This piece closes the gear chamber of a model car's steering servo and hangs the servo in the chassis. Datum: seam under this piece (the servo's upper one) z 0, case centre, output towards +y.

- Seam 20 x 39 mm; a rim 17.1 x 36.1 mm enters by 1.2 mm. Four 2 mm screws come up 5 mm at x ±7.7, y ±17.2.
- Mounting face z 4.6; rubber bushes of 4.7 mm at x ±4.8, y ±23.8.
- Output at y 9.2: gear 16.9 mm across up to z 7.5; bearing 6 x 10 x 3 from z 10.6, up to 380 N sideways; O-ring 6 x 0.8 above it; arm from z 15.6.
- The gear's stop tab, radius 7.3, 30 degrees wide, z 7.5 to 10.1, must be stopped 96 degrees either side of +y, at 1.3 N m.
- Pins at y -1.6 (in a 4 mm bush, z 10.15 to 12.55) and y -10.15 (1.18 mm) end by z 12.4. The gears on the first are up to 14.5 mm across and end at z 10.1; those on the second are 13.8 mm across up to z 3.55, 9.3 mm up to z 7.5 and 3.8 mm up to z 10.4.
- Tools open straight. Dusty use. 30,000 a year.

Everything inside opens downwards, so one straight core can form it. The bearing seat, the O-ring's gland and the shaft hole get narrower in that order going up, and the bearing itself shuts the gland. PA6-GF30 is strong enough for the seat: 380 N over 10 x 2.8 mm is about 14 MPa.

The tab meets two solid lugs that join the side walls to the bearing boss. Their faces lie along the tab's own faces at 96 degrees, so contact covers 2.1 x 2.2 mm. At a mean radius of 6.25 mm, 1.3 N m becomes 208 N and 45 MPa.

The ears are 2.6 mm thick, each with a sloping 1.3 mm rib. Their bush seats open to the ends and run straight up, which suits the mould. The outside steps in above the ears to a roof 1.2 mm thick, or 0.9 mm under its ring grooves.

The part in build123d (millimetres):

```python
"""Gear cover."""

from math import cos, radians, sin, tan
from typing import NamedTuple
from build123d import *

CASE_W, CASE_L, CASE_R = 20, 39, 1.6
DRAFT = 0.5
SLOPE = tan(radians(DRAFT))
SEAM_BREAK = 0.15
LEAD_IN, BREAK = 0.3, 0.1
WALL = 1.4
ROOM_W, ROOM_L, ROOM_CORNER = CASE_W - 2 * WALL, CASE_L - 2 * WALL, 5.1
CASE_SCREWS = [(i * 7.7, j * 17.2) for j in (-1, 1) for i in (-1, 1)]
CASE_SCREW_PILOT = 1.7
CASE_SCREW_PILOT_H = 6
EAR_Z, EAR_T, EAR_SPAN, EAR_TIP_W, EAR_R, EAR_BLEND = 4.6, 2.6, 52.8, 19.4, 1.3, 1
EAR_TOP = EAR_Z + EAR_T
MOUNT_X, MOUNT_Y, MOUNT_D, THROAT_W = 9.6, 47.6, 4.7, 3.2  # standard servo mount, for rubber bushes
RIB_T, RIB_TIP_H, RIB_COVE, STEP_COVE = 1.3, 0.8, 0.4, 0.7
STEP_W, STEP_Z = 19, 8.5
LEDGE_W, LEDGE_Y, LEDGE_Z = 18.1, -19, 10
ROOF_W, ROOF_Z, ROOF_FOOT_Y, ROOF_FRONT_Y = 17.6, 13.5, -15.2, -12.9
ROOF_T = 1.2
EDGE_R = 0.3
DRUM_D = 18.8
GROOVES, GROOVE_H, SPINE_W = [(6.5, 7.2), (8.6, 9.8), (11, 12.2), (13.4, 14.6)], 0.3, 4.4
TOWER_D, TOWER_Z, CROWN_D, CROWN_Z, DISH_D, DISH_Z = 13, 14.8, 11.8, 15.3, 10.4, 15.15
LABEL_W, LABEL_L, LABEL_T, LABEL_R, LABEL_Y, LABEL_PLAY = 16.6, 8.7, 0.1, 0.6, -8, 0.1
ATTIC_W, ATTIC_Z = 15.4, 6.4  # the narrower upper part of the gear chamber


class Gear(NamedTuple):
    module: float
    teeth: int
    shift: float
    backlash: float = 0.02

    @property
    def pitch_d(self):
        return self.module * self.teeth

    @property
    def tip_d(self):
        return self.pitch_d + 2 * self.module * (1 + self.shift)

    @property
    def root_d(self):
        return self.tip_d - 4.5 * self.module


def centres(driver, wheel):
    return (driver.pitch_d + wheel.pitch_d) / 2


PINION_2, WHEEL_3 = Gear(0.3, 10, 0.4), Gear(0.3, 47, -0.4)
PINION_3, OUTPUT_WHEEL = Gear(0.4, 13, 0.4), Gear(0.4, 41, -0.4)
OUTPUT_Y = 9.2
MIDDLE_Y = OUTPUT_Y - centres(PINION_3, OUTPUT_WHEEL)  # gears 1 and 3
GEAR_2_Y = MIDDLE_Y - centres(PINION_2, WHEEL_3)  # the 1.18 mm pin
SHORT_BORE = 1.2
BUSH_SEAT_D = 4
FLANGE_T = 0.3
MIDDLE_BUSH_L = 2.4
BUSH_BOSS_D, PIN_BOSS_D = 6.6, 4
END_PLAY = 0.05
FACE_GAP = 0.4
WHEEL_1_B, WHEEL_2_B, WHEEL_3_B, OUTPUT_B = 1.3, 1.5, 2.2, 3.6
GEAR_1_Z = FLANGE_T + END_PLAY
WHEEL_2_Z = GEAR_1_Z + WHEEL_1_B + FACE_GAP
GEAR_3_Z = WHEEL_2_Z + WHEEL_2_B + FACE_GAP
OUTPUT_TOP = GEAR_3_Z - END_PLAY + OUTPUT_B  # upper face of the output gear and of wheel 2's hub
WHEEL_3_Z = OUTPUT_TOP + FACE_GAP
TRAIN_TOP = WHEEL_3_Z + WHEEL_3_B
BOSS_Z = TRAIN_TOP + FACE_GAP  # underside of the bosses in the cover
MIDDLE_BUSH_Z = TRAIN_TOP + END_PLAY
BEARING_D = 10
BEARING_B = 3
OUTER_RING_BORE = 8.8
COVER_RING_PRESS = 0.02
OUTPUT_FLOAT = 0.1
TRAVEL, OVERTRAVEL = 90, 6  # the controller's range each way, and the further angle to the hard stops
TAB_ANGLE = 30
LUG_R, LUG_X, LUG_T = 5.2, 8.3, 3  # the stops in the cover
UPPER_BEARING_Z = BOSS_Z + OUTPUT_FLOAT
GLAND_D = 7.25
GLAND_H = 1.05
SHAFT_HOLE_D = 6.3
UP = (Align.CENTER, Align.CENTER, Align.MIN)
DOWN = (Align.CENTER, Align.CENTER, Align.MAX)


def level(z):
    return Plane.XY.offset(z)


def polar(radius, angle):
    return radius * cos(angle), radius * sin(angle)


def room_sketch(grow=0, front=None):
    """The inside of the case in plan, its corners left full for the screws; front cuts it short."""
    x, y, corner = ROOM_W / 2 + grow, ROOM_L / 2 + grow, ROOM_CORNER + 0.6 * grow
    half = [(x - corner, -y), (x, corner - y)] if front is None else [(x, front)]
    half += [(x, y - corner), (x - corner, y)]
    with BuildSketch() as sketch:
        Polygon(*half, *[(-u, v) for u, v in reversed(half)], align=None)
    return sketch.sketch


def round_body(profile):
    """A solid about z from its (diameter, z) corners."""
    with BuildPart() as body:
        with BuildSketch(Plane.XZ):
            Polygon(*[(d / 2, z) for d, z in profile], align=None)
        revolve(axis=Axis.Z)
    return body.part


def lead_in_hole(diameter, depth, lead_in=0.15):
    """A flat-bottomed hole from z = 0 down, chamfered at its mouth."""
    return round_body([(0, 0), (diameter + 2 * lead_in, 0), (diameter, -2 * lead_in), (diameter, -depth), (0, -depth)])


def cove_sketch(width, radius):
    """The blends at both feet of an upright wall of this width that stands on the ears."""
    with BuildSketch() as sketch:
        with Locations((0, EAR_TOP)):
            Rectangle(width + 2 * radius, radius, align=(Align.CENTER, Align.MIN))
        with Locations((-width / 2 - radius, EAR_TOP + radius), (width / 2 + radius, EAR_TOP + radius)):
            Circle(radius, mode=Mode.SUBTRACT)
    return sketch.sketch


ceiling = ROOF_Z - ROOF_T
with BuildPart() as cover:
    # Skirt, blending into the ears
    with BuildSketch():
        RectangleRounded(CASE_W, CASE_L, CASE_R)
    extrude(amount=EAR_Z - EAR_BLEND, taper=-DRAFT)
    chamfer(cover.edges().group_by(Axis.Z)[0], SEAM_BREAK)
    for angle in (0, 30, 60, 90):
        z = EAR_Z - EAR_BLEND * (1 - sin(radians(angle)))
        with BuildSketch(level(z)):
            RectangleRounded(CASE_W + 2 * z * SLOPE, CASE_L + 2 * z * SLOPE + 2 * EAR_BLEND * (1 - cos(radians(angle))), CASE_R + z * SLOPE)
    loft(ruled=True)
    # Ears with their open seats
    side = [(EAR_TIP_W / 2, -EAR_SPAN / 2), (CASE_W / 2 + EAR_Z * SLOPE, -CASE_L / 2)]
    side += [(x, -y) for x, y in reversed(side)]
    with BuildSketch(level(EAR_Z)) as ears:
        Polygon(*side, *[(-x, -y) for x, y in side], align=None)
        fillet([v for v in ears.vertices() if abs(v.Y) > CASE_L / 2 + 1], EAR_R)
    extrude(amount=EAR_T, taper=DRAFT)
    with BuildSketch(level(EAR_Z)):
        with GridLocations(MOUNT_X, MOUNT_Y, 2, 2):
            Circle(MOUNT_D / 2)
        with GridLocations(MOUNT_X, MOUNT_Y + MOUNT_D, 2, 2):
            Rectangle(THROAT_W, MOUNT_D)
    extrude(amount=EAR_T, taper=-DRAFT, mode=Mode.SUBTRACT)
    # Step
    with BuildSketch(level(EAR_TOP)):
        RectangleRounded(STEP_W, CASE_L, 0.5)
    extrude(amount=STEP_Z - EAR_TOP, taper=1)
    fillet(cover.edges().group_by(Axis.Z)[-1], EDGE_R)
    fillet(cover.faces().filter_by(Plane.XY).filter_by_position(Axis.Z, EAR_TOP - 0.01, EAR_TOP + 0.01)[0].inner_wires()[0].edges(), EDGE_R)
    # Ledge and roof, with sloping front and sides
    with BuildPart() as roof:
        with BuildSketch(Plane.YZ):
            Polygon((LEDGE_Y, STEP_Z), (OUTPUT_Y, STEP_Z), (OUTPUT_Y, ROOF_Z), (ROOF_FRONT_Y, ROOF_Z), (ROOF_FOOT_Y, LEDGE_Z), (LEDGE_Y + 0.1, LEDGE_Z), align=None)
        extrude(amount=CASE_W, both=True)
        with BuildSketch(Plane.XZ):
            Polygon((-LEDGE_W / 2, STEP_Z), (LEDGE_W / 2, STEP_Z), (ROOF_W / 2, ROOF_Z), (-ROOF_W / 2, ROOF_Z), align=None)
        extrude(amount=CASE_L, both=True, mode=Mode.INTERSECT)
        fillet([e for e in roof.edges() if e.center().Z > STEP_Z + 0.1 and abs(e.center().Y - OUTPUT_Y) > 0.2], EDGE_R)
    # Drum over the output gear, ring grooves either side of a plain spine, and the tower
    with Locations((0, OUTPUT_Y)):
        add(round_body([(0, EAR_TOP), (DRUM_D, EAR_TOP), (DRUM_D - 0.2, ROOF_Z), (0, ROOF_Z)]))
    with BuildSketch(level(ROOF_Z - GROOVE_H)):
        with Locations((0, OUTPUT_Y)):
            for inner, outer in reversed(GROOVES):
                Circle(outer)
                Circle(inner, mode=Mode.SUBTRACT)
            Rectangle(SPINE_W, CASE_L, align=(Align.CENTER, Align.MAX), mode=Mode.SUBTRACT)
        with Locations((0, LABEL_Y)):
            Rectangle(2 * CASE_W, LABEL_L + 1, mode=Mode.SUBTRACT)
    extrude(amount=GROOVE_H, mode=Mode.SUBTRACT)
    for diameter, foot, top in ((TOWER_D, ROOF_Z, TOWER_Z), (CROWN_D, TOWER_Z, CROWN_Z)):
        with BuildSketch(level(foot)):
            with Locations((0, OUTPUT_Y)):
                Circle(diameter / 2)
        extrude(amount=top - foot, taper=1)
        fillet(cover.edges().group_by(Axis.Z)[-1], EDGE_R)
    with Locations((0, OUTPUT_Y, DISH_Z)):
        Cone(DISH_D / 2 - BREAK, DISH_D / 2, CROWN_Z - DISH_Z, align=UP, mode=Mode.SUBTRACT)
    with BuildSketch(level(ROOF_Z)):
        with Locations((0, LABEL_Y)):
            RectangleRounded(LABEL_W + 2 * LABEL_PLAY, LABEL_L + 2 * LABEL_PLAY, LABEL_R + LABEL_PLAY)
    extrude(amount=-LABEL_T, mode=Mode.SUBTRACT)
    # A rib on each ear, and the blends at the feet of ribs and step
    with BuildPart() as ribs:
        tip, root = EAR_SPAN / 2 - 0.05, -LEDGE_Y - 0.6
        with BuildSketch(Plane.YZ):
            Polygon((root, EAR_TOP), (tip, EAR_TOP), (tip, EAR_TOP + RIB_TIP_H), (root, LEDGE_Z), align=None)
        extrude(amount=RIB_T / 2, both=True)
        fillet([e for e in ribs.edges() if e.center().Z > EAR_TOP + RIB_TIP_H + 0.1 and e.center().Y > root + 0.1], EDGE_R)
        extrude(Plane.XZ.offset(-tip) * cove_sketch(RIB_T, RIB_COVE), amount=tip - root)
        mirror(about=Plane.XZ)
    extrude(Plane.YZ * cove_sketch(CASE_L - BREAK, STEP_COVE), amount=STEP_W / 2 - STEP_COVE / 2, both=True)
    # Gear chamber: full width below, narrower under the steps and the roof
    extrude(room_sketch(), amount=ATTIC_Z, taper=DRAFT, mode=Mode.SUBTRACT)
    chamfer(cover.faces().sort_by(Axis.Z)[0].inner_wires()[0].edges(), LEAD_IN)
    with BuildSketch(level(ATTIC_Z)):
        add(room_sketch((ATTIC_W - ROOM_W) / 2))
        with Locations((0, OUTPUT_Y)):
            Rectangle(ROOM_W, ROOM_L, align=(Align.CENTER, Align.MIN), mode=Mode.SUBTRACT)
            Circle(ATTIC_W / 2)
    extrude(amount=LEDGE_Z - ROOF_T - ATTIC_Z, mode=Mode.SUBTRACT)
    with Locations((0, OUTPUT_Y)):
        wheel_room = OUTPUT_WHEEL.tip_d / 2 + 0.2
        Cone(wheel_room + WHEEL_3_Z * SLOPE, wheel_room, WHEEL_3_Z, align=UP, mode=Mode.SUBTRACT)
    with BuildPart(mode=Mode.SUBTRACT):
        half = ATTIC_W / 2 - 0.1
        for z, front, x, corner in ((LEDGE_Z - ROOF_T, ROOF_FOOT_Y + 0.6, half, 2.2), (ceiling, ROOF_FRONT_Y + 0.6, half - 0.1, 1)):
            with BuildSketch(level(z)):
                with BuildLine():
                    Polyline((-x, OUTPUT_Y), (-x, front + corner), (corner - x, front), (x - corner, front), (x, front + corner), (x, OUTPUT_Y))
                    ThreePointArc((x, OUTPUT_Y), (0, OUTPUT_Y + x), (-x, OUTPUT_Y))
                make_face()
        loft()
    # Solid lugs between side walls and bearing boss; the output's tab meets them face to face
    face = radians(90 - TRAVEL - OVERTRAVEL - TAB_ANGLE / 2)
    (x, inner_y), outer_y = polar(LUG_R, face), LUG_X * tan(face)
    with BuildSketch(level(WHEEL_3_Z)):
        with Locations((0, OUTPUT_Y)):
            Polygon((x, inner_y), (x, inner_y - LUG_T), (LUG_X, outer_y - LUG_T), (LUG_X, outer_y), align=None)
        mirror(about=Plane.YZ)
    extrude(amount=ceiling - WHEEL_3_Z, dir=(0, 0, 1), taper=-DRAFT)
    # Seat of the upper bearing, and above it the O-ring's gland, which the bearing closes
    with Locations((0, OUTPUT_Y, ceiling)):
        Cylinder(BEARING_D / 2 + ROOF_T, ceiling - BOSS_Z, align=DOWN)
    seat, shoulder = BEARING_D - COVER_RING_PRESS, UPPER_BEARING_Z + BEARING_B
    with Locations((0, OUTPUT_Y)):
        add(round_body([(0, BOSS_Z), (seat + 0.4, BOSS_Z), (seat, BOSS_Z + LEAD_IN), (seat, shoulder), (OUTER_RING_BORE, shoulder),
                        (OUTER_RING_BORE, shoulder + BREAK), (GLAND_D + 0.4, shoulder + BREAK), (GLAND_D, shoulder + LEAD_IN), (GLAND_D, shoulder + GLAND_H),
                        (SHAFT_HOLE_D, shoulder + GLAND_H), (SHAFT_HOLE_D, CROWN_Z), (0, CROWN_Z)]), mode=Mode.SUBTRACT)
    # Seats of the middle bush and the short pin
    bush_top = MIDDLE_BUSH_Z + MIDDLE_BUSH_L
    for y, boss, bore in ((MIDDLE_Y, BUSH_BOSS_D, BUSH_SEAT_D), (GEAR_2_Y, PIN_BOSS_D, SHORT_BORE)):
        with Locations((0, y, BOSS_Z)):
            Cylinder(boss / 2, ceiling - BOSS_Z, align=UP)
        with Locations(Location((0, y, BOSS_Z), (180, 0, 0))):
            add(lead_in_hole(bore, bush_top - BOSS_Z), mode=Mode.SUBTRACT)
    # Pilot holes for the case screws
    with Locations(*[Location((x, y, 0), (180, 0, 0)) for x, y in CASE_SCREWS]):
        add(lead_in_hole(CASE_SCREW_PILOT, CASE_SCREW_PILOT_H, 0.25), mode=Mode.SUBTRACT)

result = cover.part
```
